- Rotor shaft for a 750 W servo motor, 50,000 a year. Datum: mounting face; minus is toward the load.
- Load end: plain 19 h6, tip at -40.
- Flange hole: 26 mm, from -3 to 0.5. No contact.
- Front bearing: 25 mm bore, 3.2 to 15.2. Rear bearing: 15 mm bore, 94 to 105. Both are pressed on.
- Ten glued magnets, 25 mm inside, 25 to 80. A 3 mm ring of 25 mm bore sits at each end of them. The rings go on from the rear.
- Encoder hub on the tail: 15 H6 bore with room for the tail up to 111.7, pulled on by an M3 screw and set by a 2 mm dowel 5.2 mm off the axis, 3 mm proud.
- Stator bore 33 mm.
- Loads at the tip: 392 N across, 147 N along. Torque 7.2 N m peak, 4500 rpm.
- Inertia below 0.4 kg cm².

The diameters step down from a 29 mm collar toward both ends, so the bearings and rings each pass on from their own side. The collar stops the front bearing at 15.2 and the first ring at 22.

C45 is ample. At the 19 mm root the bending stress is 32 × 392 × 37 / (π × 19³) = 22 MPa, eased by a 1.2 mm radius.

The magnet seat is 24.96 mm, which leaves 0.02 mm of glue all round. A 19 mm neck gives the rear bearing a 2 mm shoulder for the thrust. Both journals are k5. The tail is 14.98 mm, a sliding fit for the hub, and ends at 111, 0.7 mm short of the hub's floor.

The shaft is turned from bar, then ground between its centre holes so that all seats share one axis. The rear centre is also the mouth of the M3 thread. Inertia comes to 0.33 kg cm², mostly from the 25 mm lengths.

CAD program (CadQuery, mm):

```python
"""Shaft."""

import math
import cadquery as cq

PILOT_H = 3
FRONT_FLOOR = 0.5
LEAD_IN = 0.5
DOWEL = 2
DOWEL_IN = 5
DOWEL_DRILL = 1.8
DOWEL_DRILLED = 5.6
SHEETS = 157
SHEET_T = 0.35
CORE_AT = 25
TIP_AT, TIP_D, TIP_FIT, ROOT_R, CENTRE_D, CENTRE_PILOT, CENTRE_DEPTH = -40, 19, 0.006, 1.2, 3.6, 1.6, 4
COLLAR_D, ROTOR_CORE_D, NECK_D, SHAFT_END_AT, TAIL_CENTRE, JOURNAL_FIT = 29, 25, 19, 111, 4.2, 0.006  # journals k5
GLUE = 0.04
BALANCE_T = 3
HUB_FIT = 0.02
HUB_DOWEL = (5.2, 0)
FRONT_BEARING, REAR_BEARING = (25, 47, 12, 32), (15, 35, 11, 21.4)  # 6005 and 6202, sealed and greased: bore, outside, width, inner ring
SHIM, WAVE = (37, 46.8, 0.5), (39.2, 46.6, 0.6, 2.2)  # bore, outside, thickness; the wave washer is 3.9 high when free
REAR_BEARING_AT = 94
M3 = 3
M3_CORE = 2.5
M3_DEPTH = 7.5
M3_DRILLED = 9
CORE_L = SHEETS * SHEET_T
CORE_END_AT = CORE_AT + CORE_L
FRONT_BEARING_AT = FRONT_FLOOR + SHIM[2] + WAVE[3]
RETAINER_AT = REAR_BEARING_AT + REAR_BEARING[2]


def spun(points):
    """A half section through (radius, z), revolved about Z."""
    return cq.Workplane("XZ").polyline(points).close().revolve(360, (0, 0), (0, 1))


def dowel_hole(place, z):
    """A reamed hole that goes in from the level z, with the rest of the drilled hole under it."""
    top = cq.Workplane("XY", origin=(*place, z))
    reamed = top.circle(DOWEL / 2).extrude(-DOWEL_IN)
    drilled = top.circle(DOWEL_DRILL / 2).extrude(-DOWEL_DRILLED)
    return reamed.union(drilled)


def shaft_steps():
    """The shaft from tip to tail: (diameter, station where it ends)."""
    return [(TIP_D - TIP_FIT, -PILOT_H), (FRONT_BEARING[0] + JOURNAL_FIT, FRONT_BEARING_AT + FRONT_BEARING[2]), (COLLAR_D, CORE_AT - BALANCE_T),
            (ROTOR_CORE_D - GLUE, CORE_END_AT + BALANCE_T + 1), (NECK_D, REAR_BEARING_AT), (REAR_BEARING[0] + JOURNAL_FIT, RETAINER_AT - 0.5), (REAR_BEARING[0] - HUB_FIT, SHAFT_END_AT)]


def shaft_profile():
    """(radius, station) along the shaft's outside, with a chamfer on each edge that a ring passes."""
    (tip, a), (front, b), (collar, c), (core, d), (neck, e), (rear, f), (tail, end) = [(d / 2, z) for d, z in shaft_steps()]
    k = LEAD_IN
    return [(tip - k, TIP_AT), (tip, TIP_AT + k), (tip, a), (front - k, a), (front, a + k), (front, b), (collar, b), (collar, c), (core, c), (core, d - k), (core - k, d),
            (neck, d), (neck, e), (rear, e), (rear, f), (tail, f), (tail, end - k), (tail - k, end)]


profile = shaft_profile()
root_x, root_z = profile[2]
shaft = (
    cq.Workplane("XZ")
    .moveTo(0, TIP_AT)
    .polyline(profile[:2], includeCurrent=True)
    .lineTo(root_x, root_z - ROOT_R)
    .tangentArcPoint((ROOT_R, ROOT_R))
    .polyline([*profile[3:], (0, SHAFT_END_AT)], includeCurrent=True)
    .close()
    .revolve(360, (0, 0), (0, 1))
)

# centre hole DIN 332 A at the tip; tapped hole for the disc hub at the tail
cone = (CENTRE_D - CENTRE_PILOT) / 2 / math.tan(math.radians(30))
shaft = shaft.cut(spun([(0, TIP_AT), (CENTRE_D / 2, TIP_AT), (CENTRE_PILOT / 2, TIP_AT + cone), (CENTRE_PILOT / 2, TIP_AT + CENTRE_DEPTH), (0, TIP_AT + CENTRE_DEPTH)]))
end, sink = SHAFT_END_AT, (TAIL_CENTRE - M3) / 2 / math.tan(math.radians(30))
shaft = shaft.cut(spun([(0, end), (TAIL_CENTRE / 2, end), (M3 / 2, end - sink), (M3 / 2, end - M3_DEPTH), (M3_CORE / 2, end - M3_DEPTH), (M3_CORE / 2, end - M3_DRILLED), (0, end - M3_DRILLED)]))
shaft = shaft.cut(dowel_hole(HUB_DOWEL, end))

result = shaft
```
